- Job: hold the end of a telescopic shaft's centre tube in a guide made of two parallel plates, and pass the tube's torque to them.
- Datum: outer face of the lower plate, on the tube's axis.
- Plates: stainless, 2 mm thick, outer faces 35 mm apart, each with a 23.1 mm hole on the axis.
- Tube: ground to 19.9 mm outside, its end flush with the datum. That end is slit, and a cone inside spreads it outward to grip.
- The bore that takes the tube must stand true to the guide's bores for three other tubes, which slide through it, to 0.02 mm.
- Torque: 34 Nm peak, reversing.
- Quantity: 60 a year.

Gripping from inside means this sleeve only has to be a round, true bore with enough wall to resist the spreading. It is turned from stainless 304, so it can be welded to the plates.

The bore is 19.93 mm, only 0.03 mm over the tube. The slit end then has little way to open before it grips, and the tube can lean by no more than about 0.05°. Welding would spoil such a fit, so the bore is finished afterwards, in one clamping with the guide's other bores.

Outside, the body is 24 mm across, which leaves a 2 mm wall. Each end steps down to 23 mm over 2 mm and fits a plate's hole. The two shoulders set the plates 31 mm apart, so the guide needs no spacers in the welding fixture. Both mouths have 0.3 mm chamfers to start the tube.

The model, in FreeCAD:

```python
"""Centre clamp sleeve."""

import FreeCAD as App
import Part
from FreeCAD import Vector

CENTRE_TUBE = (20, 1.5)
TUBE_GRIND = 0.1
MIDDLE_GUIDE_H = 35
GUIDE_PLATE_T = 2
SLEEVE_WALL = 2
SLEEVE_STEP = 0.5
CLAMP_PLAY = 0.03  # of a tube in its clamp sleeve; each guide is bored after welding, in one clamping, to 0.02 of true place


def half_section(outside, inside):
    """Half of a turned piece, from two chains of (diameter, z)."""
    points = [Vector(d / 2, 0, z) for d, z in inside + outside[::-1]]
    return Part.Face(Part.makePolygon(points + points[:1]))


def plain(d, z0, z1, edge=0.0):
    """A cylindrical chain; edge chamfers a shaft's ends, or, if negative, a bore's mouths."""
    return [(d - 2 * edge, z0), (d, z0 + abs(edge)), (d, z1 - abs(edge)), (d - 2 * edge, z1)] if edge else [(d, z0), (d, z1)]


def turned(outside, inside):
    return half_section(outside, inside).revolve(Vector(0, 0, 0), Vector(0, 0, 1), 360)


def ground(tube):
    return tube[0] - TUBE_GRIND


def sleeve_spigot(tube):
    return tube[0] + 2 * (SLEEVE_WALL - SLEEVE_STEP)


def sleeve_outside(tube, height):
    spigot, body = sleeve_spigot(tube), tube[0] + 2 * SLEEVE_WALL
    return [*plain(spigot, 0, GUIDE_PLATE_T), *plain(body, GUIDE_PLATE_T, height - GUIDE_PLATE_T), *plain(spigot, height - GUIDE_PLATE_T, height)]


def clamp_sleeve_profile(tube, height):
    return sleeve_outside(tube, height), plain(ground(tube) + CLAMP_PLAY, 0, height, -0.3)


result = turned(*clamp_sleeve_profile(CENTRE_TUBE, MIDDLE_GUIDE_H))
Part.show(result)
```
